Two flat decks form the wiring bay in the middle of a drone. The arm sockets at the rim hold them 64 mm apart, face to face. Further in, something has to keep that distance and tie the decks together, at twelve places on circles of 120 and 228 mm radius.

Each place has a 5.5 mm hole in both decks for an M5 screw. From below the screw reaches 8.5 mm past the deck's inner face. From above it reaches up to 8.5 mm, but at two places a stud goes in 11 mm.

The batteries on the upper deck weigh 27 kg. Reckon with 3 g, and with one place taking all of it: 800 N. The bay is dry. At 200 aircraft that makes 2400 pieces a year, so keep it to one kind.

One plain round post does for all twelve places. It is 64 mm long, the same as the gap that the sockets set, so the decks stay flat when the screws are tightened.

At 10 mm diameter, less the end's chamfer and the deck's 5.5 mm hole, the end bears on 46 mm². The full 800 N gives 17 MPa, far below what 6061-T6 bears.

Both ends are tapped M5, 13 mm deep. That takes the 11 mm stud with 2 mm to spare, and makes the post the same either way up, so nobody can fit it wrongly. The outer edges have a 0.3 mm chamfer.

It is turned from bar: faced and tapped at one end, then at the other. No flats or flanges are needed, which keeps the cycle short for 2400 a year.

The part in CadQuery (millimetres):

```python
"""Post."""

import cadquery as cq

BAY_H = 64
POST_D = 10
POST_TAP = 13
LEAD = 0.3

result = (
    cq.Workplane("XY")
    .circle(POST_D / 2)
    .extrude(BAY_H)
    .faces("<Z or >Z")
    .edges()
    .chamfer(LEAD)
)

# a tapping hole in each end
taps = (
    cq.Workplane("XY")
    .circle(5 / 2)
    .extrude(POST_TAP)
    .union(cq.Workplane("XY", origin=(0, 0, BAY_H - POST_TAP)).circle(5 / 2).extrude(POST_TAP))
)

result = result.cut(taps)
```
